The middle housing of a fanless servo motor holds a laminated steel stator, 164.25 mm across and 52 long, whose front face lies 7 mm behind the housing's front end, against 45.1 N m at up to 110 °C. At the front end a flange enters with a spigot 161.98 across and 5 long, and at the rear end, 65 mm back, a bracket enters with one of 164.98 x 5; each spigot carries an O-ring of 1.5 mm cord, and each part brings four M10 screws on a 186 mm circle, at 30, 120, 210 and 300 degrees in front (reaching 18.5 mm in) and at 60, 150, 240 and 330 degrees behind (15 mm in). Everything must stay within the flange's 180 mm square and keep out water at IP67; 20,000 are needed a year.

The section can be the same all along, so this is a sawn length of 6063-T6 extrusion, bored and tapped. Wrought alloy also suits the lasting hoop stress of a shrink fit.

The bore is 164.00, which gives 0.25 mm of interference. Heated to 180 °C it opens by about 0.6 mm and drops over the stator. At 110 °C, 0.08 mm is left and holds about 550 N m, so no key is needed. Cold, the 5 mm wall carries 70,000 x 0.25/164 = 107 MPa.

The stator enters from the rear and stops on a 1 mm ledge, where the bore steps down to the 162 front register. The rear register is 165, so the stator passes it freely.

Eight ribs, 18 mm wide, stand in pairs beside the corners and reach the 180 mm square. One of each pair is tapped from the front and the other from the rear, 23 mm deep. Rebates 1.2 mm deep squeeze the O-rings by a fifth.

CAD program (CadQuery, mm):

```python
"""Frame."""

import math
import cadquery as cq

FLANGE = 180
FRAME_AT = 23
BRACKET_AT = 88
STACK_AT = 30
THREADS = {2.5: (0.45, 2.05, 2.9), 3: (0.5, 2.5, 3.4), 4: (0.7, 3.3, 4.5), 5: (0.8, 4.2, 5.5),
           8: (1.25, 6.8, 9), 10: (1.5, 8.5, 11), 12: (1.75, 10.2, 13.5)}
FRAME_D = 174
FRAME_L = BRACKET_AT - FRAME_AT
RIB_W = 18
RIB_LEAN = 4  # of the flank that faces the middle of a side
BODY_PCD = 186
FRONT_ANGLE = 30  # the flange's screws take one rib of each pair
REAR_ANGLE = 60  # and the bracket's screws the other
RIB_AT = BODY_PCD / 2 * math.cos(math.radians(REAR_ANGLE))
BODY_THREAD = 23
FRONT_REGISTER = 162  # both registers are finished once the stator is in, true to its bore
REAR_REGISTER = 165
STATOR_D = 164
SPIGOT_H = 5
REBATE_W = 2.2
REBATE_H = 1.2
SHEET = 0.5
LAYERS = 104
STACK = LAYERS * SHEET


def polar(radius, angle):
    return radius * math.cos(math.radians(angle)), radius * math.sin(math.radians(angle))


def circle_of(diameter, count, start):
    return [polar(diameter / 2, start + k * 360 / count) for k in range(count)]


def half_section(corners):
    """What is revolved about z, through corners (diameter, z)."""
    return cq.Workplane("XZ").polyline([(d / 2, z) for d, z in corners]).close()


def within(profile):
    """The half section between a turned outline and the axis."""
    return half_section([(0, profile[0][1]), *profile, (0, profile[-1][1])])


def drill_depth(size, thread):
    """To the drill's shoulder, three pitches under a blind thread."""
    return thread + 3 * THREADS[size][0]


def tapped_hole(size, thread):
    """A blind tapped hole that runs down from z = 0."""
    core, deep = THREADS[size][1], drill_depth(size, thread)
    point = core / 2 / math.tan(math.radians(70))
    profile = half_section([(0, 0), (size, 0), (size, -thread), (core, -thread), (core, -deep), (0, -deep - point)])
    return profile.revolve(360, (0, 0, 0), (0, 1, 0))


def frame_blank():
    top, root = FLANGE / 2, FRAME_D / 2 - 12
    inner, outer = RIB_AT - RIB_W / 2, RIB_AT + RIB_W / 2
    blank = cq.Workplane("XY").circle(FRAME_D / 2).extrude(FRAME_L)
    for side in (1, -1):
        rib = (
            cq.Workplane("XY")
            .polyline([(side * (inner - RIB_LEAN), root), (side * inner, top), (side * outer, top), (side * outer, root - 15)])
            .close()
            .extrude(FRAME_L)
        )
        for k in range(4):
            blank = blank.union(rib.rotate((0, 0, 0), (0, 0, 1), k * 90))

    def at_root(edge):
        c = edge.Center()
        return abs(math.hypot(c.x, c.y) - FRAME_D / 2) < 0.01 and min(abs(c.x), abs(c.y)) > 1

    def at_top(edge):
        c = edge.Center()
        return max(abs(c.x), abs(c.y)) > top - 0.01

    blank = blank.edges("|Z").filter(at_root).fillet(3)
    return blank.edges("|Z").filter(at_top).fillet(1.5)


FRONT_SCREWS = circle_of(BODY_PCD, 4, FRONT_ANGLE)
REAR_SCREWS = circle_of(BODY_PCD, 4, REAR_ANGLE)
SHOULDER_AT = STACK_AT - FRAME_AT  # the stator stops on it
FRAME_FRONT = [(FRONT_REGISTER + 2 * REBATE_W, 0), (FRONT_REGISTER + 2 * REBATE_W, REBATE_H),
               (FRONT_REGISTER + 0.6, REBATE_H), (FRONT_REGISTER, REBATE_H + 0.3)]
FRAME_BORE = [(REAR_REGISTER + 2 * REBATE_W, FRAME_L), (REAR_REGISTER + 2 * REBATE_W, FRAME_L - REBATE_H),
              (REAR_REGISTER + 0.6, FRAME_L - REBATE_H), (REAR_REGISTER, FRAME_L - REBATE_H - 0.3), (REAR_REGISTER, FRAME_L - SPIGOT_H),
              (STATOR_D, SHOULDER_AT + STACK), (STATOR_D, SHOULDER_AT), (FRONT_REGISTER, SHOULDER_AT)]

frame = frame_blank().cut(within(FRAME_FRONT + FRAME_BORE[::-1]).revolve(360, (0, 0, 0), (0, 1, 0)))

rear_hole = tapped_hole(10, BODY_THREAD)
front_hole = rear_hole.rotate((0, 0, 0), (1, 0, 0), 180)
for x, y in FRONT_SCREWS:
    frame = frame.cut(front_hole.translate((x, y, 0)))
for x, y in REAR_SCREWS:
    frame = frame.cut(rear_hole.translate((x, y, FRAME_L)))

result = frame
```
